- Closes the right flank of an outdoor robot's torso, between its printed shells and the back cover.
- Datum: heights from the underside of the floor plate; fore and aft from the plane of the arms' axes.
- It lies flat on the frame's side wall. The opening starts 92 mm ahead of the plane and runs from 52 to 660 high. From 64 mm behind the plane it reaches down to 0.
- Eight M8 bolts pass through into the wall: 30 mm ahead at 210, 314, 404 and 616 high, and 76 mm ahead at 240, 344, 434 and 646. They also clamp 17 mm spacers on the panel's outside.
- A 22 mm push button sits 40 mm ahead, 113 high.
- Back cover: its wing is turned in by 46.6°, and the seat under its gasket meets the panel's outer face 81 mm behind the plane. Six M4 screws come from outside, 11 mm in from that corner, at 34 high and then every 95 mm. A 3 mm foam gasket, 14 wide, lies under the wing and is squeezed to 2 mm. The wing ends 528 high; above it the rear shoulder's shell lies over the same gasket.
- Rain; 20 a year.

One bent sheet can be both the flank and the seat of the back cover, which saves a seam that would have to be sealed. I use 3 mm 5052, which bends well, laser cut and powder coated.

The outline keeps 0.5 mm from the shells. Rain would get in through this gap, most easily at the front edge, which stands 1.5 mm ahead of the side wall and has nothing behind it. So the gap takes a bead of silicone. It is run while two short M8 screws hold the panel, because the mounting plates that go on over the spacers hide most of the front edge. Behind the lower shell the panel steps down to the floor, so the corner is closed over its full height of 659.5 mm.

The rear edge is bent in by 46.6° to lie parallel to the wing. This flange is 17 mm wide, which carries the 14 mm gasket with the screw line inside it. Nobody can reach a nut behind it once the cover is on, so it has six 6 mm holes for M4 rivet nuts. They are drilled after bending, so the bend's scatter does not shift them.

The M8 holes are 9 mm, which lets the panel settle in its opening before the two short screws clamp it. The button's hole is 22.4 mm.

CAD program (build123d, mm):

```python
"""Side panel, lying flat: x runs aft from the plane of the arms' axes, y runs up, and z inward from the outer face.
The underside of the floor plate is at y = 56, so heights here are 56 more than in the brief."""

import math
from collections import namedtuple
from build123d import *

SQUEEZED = 2
SKIN = 3
SIDE_X = 280
SIDE_Y = 85
BACK_X = 190
BACK_Y = 170
WINDOW = (-92, 108, 716)  # of the black side panel: front edge, bottom, top
SWITCH_AT = (-40, 169)
FLANK_END = 64
WING = math.degrees(math.atan2(BACK_Y - SIDE_Y, SIDE_X - BACK_X))  # of the back cover's wings
REBATE = SKIN + SQUEEZED
CORNER_FLANGE = 17
WING_SCREW = 11
WING_SCREWS = range(90, 566, 95)
PANEL_HOLE = 22.4
FLOOR_Z = 56
STOP_AT = (-36, 630)
MOUNT_Y, MOUNT_Z, MOUNT_RISE = (-30, -76), (266, 370, 460, 672), 30  # pairs of bolts, the front one higher
CLEAR = {2.5: 2.9, 3: 3.4, 4: 4.5, 5: 5.5, 6: 6.6, 8: 9, 10: 11}
CUT = Mode.SUBTRACT
Drilling = namedtuple("Drilling", "at along d depth tap thread sink ream pitch", defaults=(0, 0, 0, False, 0))
Folding = namedtuple("Folding", "flat t radius bends")  # bends: (x of the line, angle), from the base outward


def through(at, along, d, thick, sink=0):
    return Drilling(at, along, d, round(thick + 0.3 * d + 0.6, 1), sink=sink)


def drill(holes):
    """Takes these holes out of the part that is being built."""
    tools = []
    for h in holes:
        r, cone = h.d / 2, h.depth - 0.3 * h.d
        mouth = [(h.tap / 2, 1), (h.tap / 2, -h.thread), (r, -h.thread)] if h.tap else [(h.sink / 2 + 0.3, 0.3), (r, r - h.sink / 2)] if h.sink else [(r, 1)]
        section = Face(Wire.make_polygon([(x, 0, z) for x, z in [(0, mouth[0][1]), *mouth, (r, -cone), (0, -h.depth)]]))
        tools.append(Plane(h.at, z_dir=-Vector(h.along)) * Solid.revolve(section, 360, Axis.Z))
    add(tools, mode=CUT)


def outline(corners, plane=Plane.XY):
    """A face inside these corners; a third number rounds that corner."""
    corners, marks = list(corners), []
    for a, b, c in zip(corners[-1:] + corners, corners, corners[1:] + corners[:1]):
        p = Vector(b[:2])
        u, v = (Vector(a[:2]) - p).normalized(), (Vector(c[:2]) - p).normalized()
        half = math.radians(u.get_angle(v)) / 2
        marks.append([p + u * (b[2] / math.tan(half)), p + (u + v).normalized() * (b[2] / math.sin(half) - b[2]), p + v * (b[2] / math.tan(half))] if len(b) > 2 else [p])
    edges = []
    for here, following in zip(marks, marks[1:] + marks[:1]):
        edges += [Edge.make_three_point_arc(*here)] if len(here) > 1 else []
        edges.append(Edge.make_line(here[-1], following[0]))
    return plane * Face(Wire(edges))


def pierced(face, holes=(), windows=()):
    """A flat blank with round holes (x, y, d) and windows."""
    with BuildSketch() as blank:
        add(face)
        for x, y, d in holes:
            with Locations((x, y)):
                Circle(d / 2, mode=CUT)
        for window in windows:
            add(window, mode=CUT)
    return blank.sketch.face()


def k_factor(sheet):
    return 0.38 if sheet.radius <= sheet.t else 0.43 if sheet.radius <= 3 * sheet.t else 0.5


def allowance(sheet, angle):
    return math.radians(abs(angle)) * (sheet.radius + k_factor(sheet) * sheet.t)


def legs(sheet):
    """Where the flat lies after none, one, two ... of its bends."""
    places = [Location()]
    for x, angle in sheet.bends:
        half, z = allowance(sheet, angle) / 2, sheet.t + sheet.radius if angle > 0 else -sheet.radius
        places.append(places[-1] * Pos(x - half, 0, z) * Rot(0, -angle, 0) * Pos(-x - half, 0, -z))
    return places


def folded(sheet, base=0, holes=()):
    """A blank with its bends; the leg numbered base stays flat."""
    places = [legs(sheet)[base].inverse() * leg for leg in legs(sheet)]
    marks = [-2000, *[x + way * allowance(sheet, angle) / 2 for x, angle in sheet.bends for way in (-1, 1)], 2000]
    blank = Solid.extrude(sheet.flat, (0, 0, sheet.t))
    strip = lambda k: split(split(blank, Plane.YZ.offset(marks[k]), mode=Mode.PRIVATE), Plane.YZ.offset(marks[k + 1]), Keep.BOTTOM, mode=Mode.PRIVATE).solids()
    with BuildPart() as part:
        for k, place in enumerate(places):
            add([place * leg for leg in strip(2 * k)])
            for x, angle in sheet.bends[k:k + 1]:
                start = marks[2 * k + 1]
                axis = Axis((start, 0, sheet.t + sheet.radius), (0, -1, 0)) if angle > 0 else Axis((start, 0, -sheet.radius), (0, 1, 0))
                for zone in strip(2 * k + 1):
                    add(place * Solid.revolve(zone.faces().sort_by(Axis.X)[0], abs(angle), axis))
        if holes:
            drill(holes)
    return part.part


def point(frame, x=0, y=0, z=0):
    return tuple(round(v, 4) + 0 for v in (frame * Pos(x, y, z)).position)


def way(frame, x=0, y=0, z=0):
    return tuple(round(v, 6) + 0 for v in (frame * Pos(x, y, z)).position - frame.position)


CORNER_Y = SIDE_Y + (SKIN * math.sin(math.radians(WING)) - REBATE) / math.cos(math.radians(WING))


def corner_place(side, z=0):
    """On a side panel's flange, in the line of its screws; y is up, and z looks outward."""
    return Pos(side * (SIDE_X - SKIN), CORNER_Y, z) * Rot(0, 0, -side * WING) * Plane((-side * WING_SCREW, 0, 0), x_dir=(-1, 0, 0), z_dir=(0, 1, 0)).location


MOUNT_BOLTS = [(y, z + k * MOUNT_RISE) for z in MOUNT_Z for k, y in enumerate(MOUNT_Y)]


def side_panel_sheet(side):
    """Behind the lower flank it reaches down to the floor. The gap of 0.5 to the shells takes a bead of silicone"""
    angle, front, low, top = 90 - WING, WINDOW[0] + 0.5, WINDOW[1] + 0.5, WINDOW[2] - 0.5
    less = 2 * SKIN * math.tan(math.radians(angle / 2)) - allowance(Folding(None, SKIN, SKIN, []), angle) / 2
    end = CORNER_Y + CORNER_FLANGE - 2 * less
    edge = [(front, low, 1), (FLANK_END + 0.5, low, 1), (FLANK_END + 0.5, FLOOR_Z, 1), (end, FLOOR_Z, 1), (end, top, 1), (front, top, 1)]
    holes = [*[(*at, PANEL_HOLE) for at in (SWITCH_AT, STOP_AT)[:1 + (side > 0)]], *[(y, z, CLEAR[8]) for y, z in MOUNT_BOLTS]]
    return Folding(pierced(outline(edge), holes), SKIN, SKIN, [(CORNER_Y - less, -side * angle)])


def side_panel_place(side):
    return upright(side * (SIDE_X - 1.5 * SKIN) - SKIN / 2)


def corner_holes(side):
    """For the rivet nuts; drilled after bending."""
    spots = [side_panel_place(side).inverse() * corner_place(side, z) for z in WING_SCREWS]
    return [through(point(at), way(at, z=-1), 6, SKIN) for at in spots]


def upright(x):
    """For plates that stand along the side: their x runs aft, their y up."""
    return Plane.YZ.offset(x).location


result = folded(side_panel_sheet(-1), holes=corner_holes(-1))
```
